A spring-applied brake holds a robot's lift motor when power fails. Its friction disc has an 18.1 mm square hole, is 3 mm thick and slides a little along the axis as the brake opens and closes. We need the hub that ties that disc to the motor's shaft.

The shaft is 8 mm in diameter, with two flats at right angles, each 3.5 mm from the axis. Measured from the motor's face, the shaft ends at 25 mm, the disc lies from 22 to 25 mm, and a pulley's flange below ends at 19 mm.

The brake holds 1 N m. The shaft reaches 6,400 rpm. The brake is lowered over the hub during assembly and comes off for belt changes. 1,500 a year.

Bright square bar already has the section the disc wants, so the hub is an 18 mm square slice of C45, sawn 6 mm thick. That leaves 0.1 mm play in the disc's hole, and the drawn faces are smooth enough for it to slide on.

Set 0.7 mm above the pulley's flange, the slice spans 19.7 to 25.7 mm and carries almost the whole disc. The upper edges have a 0.8 mm chamfer, which leads the disc on when the brake is lowered.

The 8 mm bore is reamed. Two M4 threads at mid thickness meet the shaft's two flats. A 5 mm set screw then ends 8.5 mm from the axis, 0.5 mm under the hub's face, so the disc slides past it. Set screws bearing on flats do not rely on friction alone for the 1 N m. The piece is blackened, which adds only about 0.001 mm. Zinc 0.008 mm thick would take just 0.016 mm of the disc's play, but it could take as much from the reamed bore, which has little to spare on the shaft.

The model, in CadQuery:

```python
"""Brake hub. z = 0 is its underside, 19.7 mm from the motor's face."""

import cadquery as cq

WRIST_MOTOR_SHAFT = 8  # the 40 mm frame; the shaft's diameter
BRAKE_HUB = 18
BRAKE_HUB_T = 6
BRAKE_HUB_LEAD = 0.8


def radial(d, z, length):
    """The holes of two set screws, at right angles."""
    along_x = cq.Workplane("YZ", origin=(0, 0, z)).circle(d / 2).extrude(length)
    along_y = cq.Workplane("XZ", origin=(0, 0, z)).circle(d / 2).extrude(-length)
    return along_x.union(along_y)


hub = (
    cq.Workplane("XY")
    .box(BRAKE_HUB, BRAKE_HUB, BRAKE_HUB_T, centered=(True, True, False))
    .faces(">Z")
    .edges()
    .chamfer(BRAKE_HUB_LEAD)
    .faces(">Z")
    .workplane(origin=(0, 0, 0))
    .hole(WRIST_MOTOR_SHAFT)
    .cut(radial(4, BRAKE_HUB_T / 2, BRAKE_HUB))
)

result = hub
```
